A walking toy robot (100,000 a year, about 380 g) needs the front half of its pelvis shell, which meets a rear half on the plane of the waist axis and traps the moving parts. From the middle of the waist, with x sideways, y up and z forward, these are a fixed 12 mm post with a 12.1 x 16 mm flange at y -2.4 to -4; a cross shaft at y -13.3 with 8 mm journals at x ±8 to ±10, a 17.6 mm gear at x 1.7 to 4.6 and cranks that sweep a radius of 7.8 mm at x ±11.8 to ±14.8; and two leg sliders, 16 mm long, moving ±6 mm along z within x 15.2 to 19.05 and y -20.95 to -2.7, whose necks, 11.8 mm long, leave sideways at y -17.9 to -6.7. A trim plate with 2.6 mm pegs at y -9 and -16.5 seats at z 16.2, 2.2 mm tapping screws arrive from behind at (-3, -22.7) and (±9, -4.6), the torso turns above y 0, the thighs slide past at x ±21.2, and a blocked leg pushes with 13 N.

Post, shaft and sliders all cross the seam, so this half can hold half-bores and open channels that draw straight out of a two-plate mould. ABS with 1.5 mm walls suits a greased, slow bearing and takes tapping screws.

The shaft runs in 2 mm ribs bored 8.15 mm. Each slider has a channel between a ledge and a rail, with 0.2 mm of play a side at the seam and, because of the draft, 0.06 mm where the stroke ends. The channel is 14.15 mm deep from the seam: half the slider, its 6 mm stroke and 0.15 mm to spare. Side notches let the necks through.

Ribs 12.2 mm apart at the seam, which draft brings to 12.07 mm near the flange's ends, pinch the post's flange lightly and keep it from turning, and a shelf at y -4.05 carries it. The screws bite in 1.75 mm pilots. In front, a recess with 2.75 mm holes takes the trim plate, and four slotted studs are decoration. At 42 mm wide, the shell just clears the thighs.

CAD program (FreeCAD, mm):

```python
"""Pelvis front."""

import FreeCAD as App
import Part
from FreeCAD import Vector
from math import hypot, radians, tan

WALL = 1.5
DRAFT = 1.5
RIB_DRAFT = 0.6
PIN_DRAFT = 0.55
PLAY = 0.1  # a side, between moulded pieces that seat in each other
PILOT_D = 1.75
BOSS_D, SPIGOT = 4.4, 1  # a boss's tip enters the other half's tube
PEG_HOLE = 2.75


def both(half):
    """A symmetric outline from its right half."""
    return half + [(-p[0], *p[1:]) for p in half[::-1] if p[0]]


PELVIS = dict(outline=both([(9, -27.4, 4), (21, -22, 1.5), (21, -0.5, 1.2)]), crown=(-10, 10, -22.5, -2), depth=18, rise=13.5, full=0.45)
PLATE = dict(outline=both([(5.8, -28.2, 0.8), (14.9, -5.3, 0.5)]))
PLATE_SEAT, PLATE_PEGS = 16.2, ((0, -9), (0, -16.5))
STUDS, STUD_D, STUD_Z, STUD_SLOT = ((15.6, -12.8), (13.2, -18.6)), 4.2, 18.4, (1, 0.4, 20)  # the slot's width, depth and slope
PELVIS_SCREWS, PELVIS_TOP_SCREWS = ((-3, -22.7, 13),), ((9, -4.6, 9), (-9, -4.6, 9))
POST_D = 12
POST_FLANGE = (6, 8)
POST_FLANGE_Z = (-4, -2.4)
CRANK_Y = -13.3
THROW = 6
JOURNAL_X = (8, 10)
JOURNAL_D = 8
JOURNAL_PLAY = 0.15
SLIDER_X, SLIDER_Y, SLIDER_L, SLIDER_CHAMFER = (15.2, 17.8, 19.05, 26.5), (-7.65, 10.6), 16, 0.7  # X: inner face, groove, outer face, neck's end
SLIDER_REBATE = (16.6, 7.8)
HIP_NECK_L = 11.8
HIP_NECK_Y = (-4.6, 6.6)
RAIL_X, LEDGE_X, GUIDE_PLAY = 14.4, 16, 0.2


def inset(outline, by):
    """The outline with every side moved inward."""
    moved = []
    for a, b, c in zip(outline[-1:] + outline[:-1], outline, outline[1:] + outline[:1]):
        u, v = (Vector(p[1] - q[1], q[0] - p[0], 0).normalize() for p, q in ((a, b), (b, c)))
        step = (u + v) * (by / (1 + u.dot(v)))
        moved.append((b[0] + step.x, b[1] + step.y, *b[2:]))
    return moved


def flipped(outline):
    return [(-p[0], *p[1:]) for p in outline[::-1]]


def rectangle(x0, x1, y0, y1, radius=0):
    return [(x0, y0, radius), (x1, y0, radius), (x1, y1, radius), (x0, y1, radius)]


def outward(solid):
    """The solid with its faces turned outward."""
    if solid.Volume < 0:
        solid.reverse()
    return solid


def lofted(outline, rings, spans):
    """A solid through rings of corners. A span of two rings is ruled; one of four is a cubic from its first to its last."""
    count, cuts = len(outline), []
    radii = [p[2] if len(p) > 2 else 0 for p in outline]
    for i in range(count):
        j = (i + 1) % count
        length = hypot(outline[j][0] - outline[i][0], outline[j][1] - outline[i][1])
        taken = radii[i] + radii[j]
        whole = taken > length - 0.3 and taken
        cuts.append((radii[i] / taken, radii[i] / taken) if whole else (radii[i] / length, 1 - radii[j] / length))

    def curves(ring):
        def along(i, t):
            return ring[i] + (ring[(i + 1) % count] - ring[i]) * t

        for i in range(count):
            if radii[i]:
                yield [along(i - 1, cuts[i - 1][1]), ring[i], along(i, cuts[i][0])]
            if cuts[i][0] < cuts[i][1]:
                yield [along(i, cuts[i][0]), along(i, cuts[i][1])]

    def patch(net):
        if len(net) == len(net[0]) == 2:
            (a, b), (d, c) = net
            if abs((b - a).cross(d - a).normalize().dot(c - a)) < 1e-8:
                return Part.Face(Part.makePolygon([a, b, c, d, a]))
        surface = Part.BezierSurface()
        surface.increase(len(net) - 1, len(net[0]) - 1)
        for u, row in enumerate(net, 1):
            for v, pole in enumerate(row, 1):
                surface.setPole(u, v, pole)
        return surface.toShape()

    def edge(poles):
        if len(poles) == 2:
            return Part.LineSegment(*poles).toShape()
        curve = Part.BezierCurve()
        curve.setPoles(poles)
        return curve.toShape()

    nets = [list(curves(ring)) for ring in rings]
    sides = [patch([nets[k][i] for k in span]) for span in spans for i in range(len(nets[0]))]
    lids = [Part.Face(Part.Wire([edge(c) for c in net])) for net in (nets[0], nets[-1])]
    return outward(Part.makeSolid(Part.makeShell(sides + lids)))


def level(outline, z):
    return [Vector(p[0], p[1], z) for p in outline]


def slab(outline, z0, z1, draft=DRAFT):
    """A prism with the outline at z0, which narrows toward z1 (or widens, with a negative draft)."""
    return lofted(outline, [level(outline, z0), level(inset(outline, abs(z1 - z0) * tan(radians(draft))), z1)], [(0, 1)])


def cushion(form, wall=0):
    """A form, or with a wall the room in it. It starts a little behind the parting."""
    full, crown, lean = form["full"], form["crown"], tan(radians(DRAFT))
    foot = -1 - wall / 2
    base = inset(form["outline"], wall + foot * lean)
    top = [[], []]
    for k in (0, 1):
        low, high = min(p[k] for p in base), max(p[k] for p in base)
        a, b = crown[2 * k: 2 * k + 2]
        less = min(wall, (b - a) / 2 - 0.8)
        top[k] = [a + less + (p[k] - low) * (b - a - 2 * less) / (high - low) for p in base]
    top = list(zip(*top))
    height = form["depth"] - wall
    start = form["rise"] - wall * 0.2
    shoulder = inset(form["outline"], wall + start * lean)
    first = inset(shoulder, full * (height - start) * lean)
    second = [(t[0] + (p[0] - t[0]) * full, t[1] + (p[1] - t[1]) * full) for p, t in zip(first, top)]
    rings = [level(base, foot), level(shoulder, start), level(first, start + (height - start) * full), level(second, height), level(top, height)]
    return lofted(form["outline"], rings, [(0, 1), (1, 2, 3, 4)])


def pin(at, z0, z1, d, draft=RIB_DRAFT):
    """A round pin along Z, d across at z0, which narrows toward z1 (or widens, with a negative draft)."""
    length, base, along = abs(z1 - z0), Vector(*at, z0), Vector(0, 0, 1 if z1 > z0 else -1)
    if not draft:
        return Part.makeCylinder(d / 2, length, base, along)
    cone = Part.makeCone(d / 2, d / 2 - length * tan(radians(draft)), length, base, along)
    return cone.rotated(base, Vector(0, 0, 1), -90)  # the seam of a standing pin lies within its rib


def turned(profile, at=(0, 0, 0), along=(0, 0, 1), out=(0, 0, -1)):
    """A body of revolution through (diameter, station) points; its seam lies toward out, clear of any parting."""
    at, axis, out = Vector(*at), Vector(*along).normalize(), Vector(*out).normalize()
    points = [(0, profile[0][1]), *profile, (0, profile[-1][1])]
    corners = [at + out * (d / 2) + axis * s for d, s in points]
    section = Part.Face(Part.makePolygon(corners + corners[:1]))
    return outward(section.revolve(at, axis, 360))


def rib(x0, x1, y0, y1, tip, root):
    """A rib with its given size at the tip, thicker toward the wall that it stands on."""
    return slab(rectangle(min(x0, x1), max(x0, x1), min(y0, y1), max(y0, y1)), tip, root, -RIB_DRAFT)


def bosses(screws):
    return [pin(s[:2], -4, 40, BOSS_D - 0.06, -RIB_DRAFT) for s in screws]


def spigots(screws, play=PLAY):
    return [pin(s[:2], 0.5, -SPIGOT, BOSS_D - 2 * play) for s in screws]


def pilots(screws, start=-1.1):
    return [pin(s[:2], start, s[2], PILOT_D, PIN_DRAFT) for s in screws]


def slider_channel():
    """The slider's plate runs on a ledge and under the roof; its tongue runs between a rail and the side wall."""
    (low, high), (step_x, step_y), face, c = SLIDER_Y, SLIDER_REBATE, SLIDER_X[2], SLIDER_CHAMFER
    section = [(RAIL_X - 0.5, low), (face - c, low), (face, low + c), (face, high - c), (face - c, high), (step_x, high), (step_x, step_y), (RAIL_X - 0.5, step_y)]
    section = inset([(x, CRANK_Y + y) for x, y in section], -GUIDE_PLAY)
    return [slab(outline, -0.5, SLIDER_L / 2 + THROW + 0.15, PIN_DRAFT) for outline in (section, flipped(section))]


def pelvis_notches():
    low, high = CRANK_Y + HIP_NECK_Y[0] - 0.3, CRANK_Y + HIP_NECK_Y[1] + 0.3
    slots = [slab(rectangle(*sorted((hand * 18, hand * 90)), low, high), -1, HIP_NECK_L / 2 + THROW + 0.15, PIN_DRAFT) for hand in (1, -1)]
    return [*slots, *slider_channel(), turned([(POST_D + PLAY, -3), (POST_D + PLAY, 60)], along=(0, 1, 0))]


def journal_bores():
    fit, (x0, x1) = JOURNAL_D + JOURNAL_PLAY, JOURNAL_X
    profile = [(fit + 1.2, x0 - 0.4), (fit, x0 + 0.2), (fit, x1 - 0.2), (fit + 1.2, x1 + 0.4)]
    return [turned(profile, (0, CRANK_Y, 0), (hand, 0, 0)) for hand in (1, -1)]


# what stands in the room, and what is cut through it
standing, holes = bosses(PELVIS_SCREWS), pilots(PELVIS_SCREWS)
for hand in (1, -1):
    standing += [rib(hand * JOURNAL_X[0], hand * JOURNAL_X[1], CRANK_Y - 6.2, 2, -0.5, 20),
                 rib(hand * RAIL_X, hand * 24, CRANK_Y + SLIDER_REBATE[1], 2, -0.5, 20),
                 rib(hand * LEDGE_X, hand * 24, -30, CRANK_Y + SLIDER_Y[0], -0.5, 20),
                 rib(hand * (SLIDER_X[2] - 0.3), hand * 24, -30, 2, -0.5, 20),
                 rib(hand * (POST_FLANGE[0] + 0.15), hand * 8.6, POST_FLANGE_Z[0] - 1, 2, -4, 20)]
standing += [rib(-7, 7, POST_FLANGE_Z[0] - 1.2, POST_FLANGE_Z[0] - 0.05, 4.6, 20),
             *(pin(s[:2], -4, 20, 4.8, -RIB_DRAFT) for s in PELVIS_TOP_SCREWS)]
standing += [slab(inset(PLATE["outline"], -WALL), PLATE_SEAT - WALL, 30, 0), *(rib(x - 1.7, x + 1.7, -30, y, -0.5, 20) for x, y, _ in PELVIS_SCREWS)]
holes += [*pilots(PELVIS_TOP_SCREWS), slab(inset(PLATE["outline"], -PLAY), PLATE_SEAT, 30, -DRAFT),
          *(pin(at, 13, 20, PEG_HOLE, 0) for at in PLATE_PEGS)]
room = cushion(PELVIS, WALL).cut(standing)

studs = []
for x, y in STUDS:
    for hand in (1, -1):
        studs.append(turned([(STUD_D + 0.2, 14.6), (STUD_D, STUD_Z - 0.6), (STUD_D - 1.4, STUD_Z)], (hand * x, y, 0), out=(-hand * 0.5, 0.3, 0)))
        slot = slab(rectangle(-1.5, 1.5, -STUD_SLOT[0] / 2, STUD_SLOT[0] / 2), STUD_Z - STUD_SLOT[1], 20, -DRAFT)
        holes.append(slot.rotated(Vector(0, 0, 0), Vector(0, 0, 1), hand * STUD_SLOT[2]).translated(Vector(hand * x, y, 0)))

# all that lies behind the parting
behind = Part.makeBox(600, 600, 60, Vector(-300, -300, -60))

pelvis = cushion(PELVIS).fuse(studs).removeSplitter()
pelvis = pelvis.cut(room.Solids)
pelvis = pelvis.cut(behind)
pelvis = pelvis.fuse(spigots(PELVIS_SCREWS)).removeSplitter()
pelvis = pelvis.cut([*holes, *pelvis_notches(), *journal_bores()])

result = pelvis.removeSplitter()
Part.show(result)
```
